We need a fixed journal for a suspension arm that rocks 5 degrees each way under an indoor robot.

The arm's boss is 40 mm long. A flanged, PTFE-lined bush sits in each end: 20 mm bore, 15 mm long, with a flange 1.5 mm thick. An M10 bolt passes through your part and clamps it hard, at about 20 kN, between a flat mild steel block and a 30 mm washer. The arm must stay free to swing while the bolt is tight.

At rest the arm brings about 380 N across the axis and a tilting moment of 18 N m about the boss's middle. There is no grease, and some dust and mop water. Quantity: 40 a year.

Dry PTFE bushes want a hard, smooth, accurate journal. So I start from hardened shaft steel, have its outside ground down to f7, 19.959 to 19.980 mm, with a finish of Ra 0.4 µm or better, then turn the ends and drill it; left bare, it may rust from mop water. As sold, at 20 mm h7, the steel is too large for these bushes: pressed into the boss's 23 mm H7 bore, they can close to 19.99 mm, and a journal of 20.00 mm would then bind by 0.01 mm. With f7 the arm has at least 0.01 mm to swing freely. The grinding takes at most 0.041 mm off the diameter, so the hard skin stays. The model is drawn at 19.97 mm, the middle of f7.

Length sets the play. Boss and two flanges make 43 mm; the sleeve is 43.4 mm long, so the bolt clamps the sleeve and leaves the arm 0.4 mm.

The tilting moment acts on bushes whose middles are 25 mm apart, which gives 18 / 0.025 = 720 N on each. With half of the 380 N, the worse one sees about 910 N on 20 x 15 mm, or 3 MPa, a light load for such a lining.

The bore is 10.5 mm for the M10 bolt. Chamfers of 0.6 mm at both ends lead the sleeve into the bushes without cutting their lining. The ends keep 190 mm² of contact, so 20 kN presses on the mild steel block with 105 MPa, well under its yield.

The model, in FreeCAD:

```python
"""Pivot sleeve. The pivot's bolt clamps it to the block, and leaves the rocker its play."""

import FreeCAD as App
import Part
from FreeCAD import Vector

BOSS_L = 40
PIVOT_D = 19.97  # 20 f7, 19.959 to 19.980: the pressed-in bushes can close to 19.99
PIVOT_BORE = 10.5
PIVOT_PLAY = 0.4
BUSH_FLANGE = 1.5
PIVOT_L = BOSS_L + 2 * BUSH_FLANGE + PIVOT_PLAY
LEAD = 0.6  # lead-in chamfers

sleeve = Part.makeCylinder(PIVOT_D / 2, PIVOT_L)
rims = [e for e in sleeve.Edges if isinstance(e.Curve, Part.Circle)]
sleeve = sleeve.makeChamfer(LEAD, rims)
sleeve = sleeve.cut(Part.makeCylinder(PIVOT_BORE / 2, PIVOT_L + 2, Vector(0, 0, -1)))

result = sleeve
Part.show(result)
```
